- The hinge pin on which two crossing handles of a hand punch turn.
- Datum: outer face of the first cheek, z = 0, measured into the joint.
- Outer handle: cheeks at 0 to 1.5 mm (hole 4.9 mm) and 13.5 to 15.0 mm (hole 4.0 mm).
- Inner handle: cheeks at 1.75 to 3.25 mm and 11.75 to 13.25 mm, both with 4.9 mm holes.
- The handles turn 21° against each other at every squeeze. They must still swing freely once the pin is secured, and it must never work loose.
- Worst load: 2,000 N across the pin, passed from the inner handle's cheeks to the outer's.
- Fitted by hand in a simple press; both ends are visible.
- 50,000 a year, used indoors.

Securing the pin must not squeeze the handles together, so it has a shoulder. The 4.8 mm body runs 13.5 mm and stops against the inside of the far cheek. A 3.9 mm tenon goes on through the 4.0 mm hole, and its hollow end is rolled over outside. Only that one cheek is clamped.

The weaker shear plane is at the tenon's root: 1,000 / 11.9 ≈ 84 MPa. Pressure is highest on the far cheek: 1,000 / (1.5 × 3.9) ≈ 170 MPa. Soft steel carries both, and the end has to be soft to roll. Cold-headed C10C, nickel plated, does it without heat treatment.

The hollow end has a 0.45 mm wall, thin enough to curl in a light press. Rolled, it is 5.2 mm across and overlaps the hole by 0.6 mm all round. The other end has a domed head, 8 mm across and 2 mm high, over the 4.9 mm hole.

The part in CadQuery (millimetres):

```python
"""Main rivet, drawn with its hollow end already rolled.
The head stands above z = 0 and the body runs toward -z, so the brief's depths are negative here."""

import math

import cadquery as cq

PLAY = 0.1
MAIN_HOLE = 4.9
MAIN_TENON_HOLE = 4
SHEET = 1.5
SHANK_W, SIDE_PLAY, CROSS_PLAY = 8, 0.25, 0.25  # the jaws between the cheeks, and cheek over cheek
INSIDE = SHANK_W / 2 + SIDE_PLAY
OUTSIDE = INSIDE + SHEET
JOGGLE = SHEET + CROSS_PLAY
MAIN_HEAD = (8, 2)
HEAD_RIM = 0.4
TUBE_WALL, TUBE_DEPTH, ROLL_R = 0.45, 0.6, 0.55  # the hollow end of a rivet
head = MAIN_HEAD
hole = MAIN_HOLE
tenon_hole = MAIN_TENON_HOLE
grip = 2 * (OUTSIDE + JOGGLE)

(d, h), body, tenon = head, (hole - PLAY) / 2, (tenon_hole - PLAY) / 2
bore, shoulder = tenon - TUBE_WALL, SHEET - grip
rise = h - HEAD_RIM
dome_r = ((d / 2) ** 2 + rise**2) / (2 * rise)  # the domed head, centred on the axis

result = (
    cq.Workplane("XZ")
    .moveTo(0, h)
    .threePointArc((d / 4, h - dome_r + math.sqrt(dome_r**2 - (d / 4) ** 2)), (d / 2, HEAD_RIM))
    .lineTo(d / 2, 0)
    .lineTo(body, 0)
    .lineTo(body, shoulder)
    .lineTo(tenon, shoulder)
    .lineTo(tenon, -grip)
    .lineTo(bore + 2 * ROLL_R, -grip)
    .threePointArc((bore + ROLL_R, -grip - ROLL_R), (bore, -grip))
    .lineTo(0, TUBE_DEPTH - grip)
    .close()
    .revolve(360, (0, 0), (0, 1))
)
```
